We need a part that holds down the upper edge of a rubber exhaust flap in a vacuum pump and limits how far the flap opens. There are four valves in each pump, so 2,000 a year.

The datum is the line through two M6 screws, 36 mm apart, that pass through the whole stack. The flap is 64 mm wide and runs from 11 mm above the line to 53 mm below it. A spring steel leaf of the same outline, 0.3 mm thick, lies on the flap and directly under your part. The flap should hinge about 15 mm below the line and open by 12°, no further.

Clamping squeezes the flap's root from 2.5 to 2 mm, over its full width. Gas lifts the flap with an estimated 0.1 bar on 64 × 44 mm, about 28 N, some 14 times a second. The leaf must survive this for years. Everything sits in mineral oil at up to 80 °C, within 34 mm of the valve's middle to either side.

One bent strip can do both jobs: a flat end clamps the flap, and a raised end stops it.

The leaf's life decides the shape between the two. Over a sharp fold it would crease, so the underside curves away at 53 mm radius and the leaf rolls onto it. That bends the leaf to 206,000 × 0.15 / 53 = 580 MPa, which hardened strip can bear. The curve turns through 12° around the hinge line, and a straight end of 30 mm then backs the open flap to within about 2.5 mm of its lower edge.

The gas hardly loads the stop: 28 N × 31 mm on the section through the screw holes, 51 mm wide and 3 mm thick, gives about 11 MPa. The 3 mm serves the clamp, because the plate's ends stand 14 mm outside the screws and must still squeeze the rubber there.

Mild steel is strong enough and bends easily. The blank is laser-cut with two 6.6 mm holes, then bent over a 50 mm radius.

The part in FreeCAD (millimetres):

```python
"""Valve stop. Clamps the flap's upper edge, and curves away so gently that the leaf can roll onto it.

The line through the screws lies at y = 39, with the flap's upper edge toward +y; z = 0 is the flat end's underside, on the leaf.
"""

import FreeCAD as App
import Part
from FreeCAD import Vector
from math import cos, radians, sin, tan

VALVE_L = 64
VALVE_TOP = 50
FLAP_ROOT = 24
FLAP_LIFT = 12
STOP_T = 3
STOP_R = 50
STOP_TIP = 30
CLAMP_HOLES = [(-18, 39), (18, 39)]
CLEARANCE = {5: 5.5, 6: 6.6, 8: 9, 10: 11}


def point(y, z):
    return Vector(-VALVE_L / 2, y, z)


def polar(r, angle, centre):
    return centre + Vector(0, r * cos(radians(angle)), r * sin(radians(angle)))


def drill(shape, d, z0, z1, at):
    holes = [Part.makeCylinder(d / 2, z1 - z0, Vector(x, y, z0)) for x, y in at]
    return shape.cut(holes)


outer = STOP_R + STOP_T
root = FLAP_ROOT + outer * tan(radians(FLAP_LIFT / 2))
centre = point(root, outer)
bend = [polar(r, 270 - FLAP_LIFT, centre) for r in (outer, STOP_R)]
middle = [polar(r, 270 - FLAP_LIFT / 2, centre) for r in (outer, STOP_R)]
tip = [polar(STOP_TIP, 180 - FLAP_LIFT, p) for p in bend]

clamp = Part.makePolygon([point(root, STOP_T), point(VALVE_TOP, STOP_T), point(VALVE_TOP, 0), point(root, 0)])
lower = Part.Arc(point(root, 0), middle[0], bend[0]).toShape()
leaf = Part.makePolygon([bend[0], *tip, bend[1]])
upper = Part.Arc(bend[1], middle[1], point(root, STOP_T)).toShape()
profile = Part.Wire(clamp.Edges + [lower] + leaf.Edges + [upper])

stop = Part.Face(profile).extrude(Vector(VALVE_L, 0, 0))
stop = drill(stop, CLEARANCE[6], 0, STOP_T, CLAMP_HOLES)

result = stop
Part.show(result)
```
